A robot's shoulder has two drives at right angles, and this part joins them. Right arm; datum: where the axes cross, x outward, y forward, z up. The left arm is its mirror image.

- Pitch drive's output: faces outward at x -72. 14 mm pilot, six M4 on a 30 circle, two 5 mm dowels on it, 60 degrees either side of forward.
- Roll drive: 82 diameter, from y -29 to 29, held by its front face. Six M4 on a 74 circle, one straight up. Two 3 mm dowels on it, 105 degrees inboard and 45 outboard of up.
- Arm yoke: turns in front of it from y 37, with a 48 mm hub reaching back to the roll drive.
- Cable clip: M3 on an upward face at x -45.5, y 7, z 25.

Each drive peaks at 89 N m. It is in plain view. 40 a year.

The two faces to be joined stand at right angles, so the bracket is an L: a wall beside the roll drive and a ring over its front. Both are 7 mm thick. The wall clears the drive by 1 mm, and the ring stays 1 mm behind the yoke, whose hub passes through a 54 mm hole.

A 46 mm round hub bridges the 23 mm from the wall to the pitch drive. Its screws sit deep in counterbores, with their heads 3 mm from the joint.

The hard spot is the corner. The pitch drive's 89 N m twists a strip 7 mm thick and 50 mm high, at 89,000 × 3.25 / (50 × 7²) = 118 MPa in shear. That is comfortable for 7075-T6 and rather close for 6061. The piece is milled from solid, with no joint at that corner.

Dowel holes and clip threads are doubled top and bottom. Turned upside down, the same piece fits the left arm.

The part in OpenSCAD (millimetres):

```openscad
// Shoulder bracket.

$fn = 96;
eps = 0.01;

SHOULDER_X = 200;
LEAD = 0.4;  // lead-in chamfer of seats, pilots and pins
DOWEL_FREE = 0.02;  // over a dowel's size: the reamed hole that comes off it
DRILL_POINT = 0.36;  // a 140 degree point's depth over its radius

// M4 clearance holes
CLEAR = 4.5;
COUNTERBORE = 7.8;

FLANGE = 2;  // the output face stands proud of the housing

// Medium drive
LENGTH = 58;  // with the cover
FLANGE_R = 25;
PILOT_D = 14;
BOLTS = 6;
OUTPUT_CIRCLE = 30;
FRONT_CIRCLE = 74;
GRIP = 3;
OUTPUT_DOWEL = 5;
OUTPUT_DOWEL_PROUD = 4;
FRONT_DOWEL = 3;

FRAME_HALF = 62;
SIDE_T = 6;
SIDE_X = FRAME_HALF + SIDE_T;
ARM_DRIVE_HALF = LENGTH / 2;
ARM_RING_R = 42.5;
ARM_T = 7;
SHOULDER_WALL_X = -49;
CLIP_T = 1.2;

// Clip screws, M3
CLIP_SCREW_D = 3;
CLIP_SCREW_PITCH = 0.5;
CLIP_SCREW_LENGTH = 8;
CLIP_SCREW_Y = 7;

r = FLANGE_R;
face = ARM_DRIVE_HALF + ARM_T;
output_x = SIDE_X + LENGTH - SHOULDER_X + FLANGE;

// Turns the Z axis to +x, with x along y.
module along_x(at) {
    translate([at, 0, 0]) rotate([90, 0, 90]) children();
}

// Turns the Z axis to +y.
module along_y(at) {
    translate([0, at, 0]) rotate([-90, 0, 0]) children();
}

module on_circle(d, angles) {
    for (a = angles) rotate(a) translate([d / 2, 0, 0]) children();
}

// Clearance hole, counterbored from the head's seat outward.
module clearance(grip, above = 12) {
    translate([0, 0, -1]) cylinder(d = CLEAR, h = grip + 2);
    translate([0, 0, grip]) cylinder(d = COUNTERBORE, h = above);
}

// Blind tapped hole, two pitches past the screw's tip and drilled two more.
module tapped(d, pitch, length, grip) {
    deep = length - grip + 2 * pitch;
    core = (d - pitch) / 2;
    rotate_extrude()
        polygon([
            [0, eps], [d / 2, eps], [d / 2, -deep], [core, -deep],
            [core, -deep - 2 * pitch],
            [0, -deep - 2 * pitch - core * DRILL_POINT]
        ]);
}

// A through bore for a pilot, with its lead-in.
module seat(d, depth, lead = LEAD) {
    translate([0, 0, -eps]) {
        cylinder(d = d, h = depth + 2 * eps);
        cylinder(r1 = d / 2 + lead + eps, r2 = d / 2, h = lead + eps);
    }
}

// Blind reamed hole that comes off a dowel.
module dowel_hole(d, proud) {
    hole_r = (d + DOWEL_FREE) / 2;
    deep = proud + 1;
    rotate_extrude()
        polygon([
            [0, -eps], [hole_r, -eps], [hole_r, deep],
            [0, deep + hole_r * DRILL_POINT]
        ]);
}

module body() {
    along_y(ARM_DRIVE_HALF)
        linear_extrude(ARM_T)
            difference() {
                hull() {
                    circle(ARM_RING_R, $fn = 192);
                    translate([SHOULDER_WALL_X, -r]) square([1, 2 * r]);
                }
                circle(r + 2, $fn = 192);
            }
    along_x(SHOULDER_WALL_X)
        linear_extrude(ARM_T) {
            circle(r, $fn = 192);
            translate([0, -r]) square([ARM_DRIVE_HALF + 1, 2 * r]);
        }
    along_x(output_x)
        cylinder(r = r - 2, h = SHOULDER_WALL_X - output_x + 1, $fn = 192);
}

difference() {
    body();

    // The pitch drive's output
    along_x(output_x) {
        on_circle(OUTPUT_CIRCLE, [for (k = [0 : BOLTS - 1]) (k + 0.5) * 360 / BOLTS])
            clearance(GRIP, above = 30);
        on_circle(OUTPUT_CIRCLE, [-60, 60])
            dowel_hole(OUTPUT_DOWEL, OUTPUT_DOWEL_PROUD);
        seat(PILOT_D, 30);
    }

    // The roll drive's front
    along_y(ARM_DRIVE_HALF) {
        on_circle(FRONT_CIRCLE, [for (k = [0 : BOLTS - 1]) (k + 0.5) * 360 / BOLTS])
            clearance(GRIP);
        on_circle(FRONT_CIRCLE, [-165, -45, 45, 165])  // a pair for each arm
            translate([0, 0, -eps])
                cylinder(d = FRONT_DOWEL + DOWEL_FREE, h = ARM_T + 2 * eps);
    }

    for (side = [0, 1])
        mirror([0, 0, side])
            translate([SHOULDER_WALL_X + ARM_T / 2, CLIP_SCREW_Y, r])
                tapped(CLIP_SCREW_D, CLIP_SCREW_PITCH, CLIP_SCREW_LENGTH, 2 * CLIP_T);
}
```
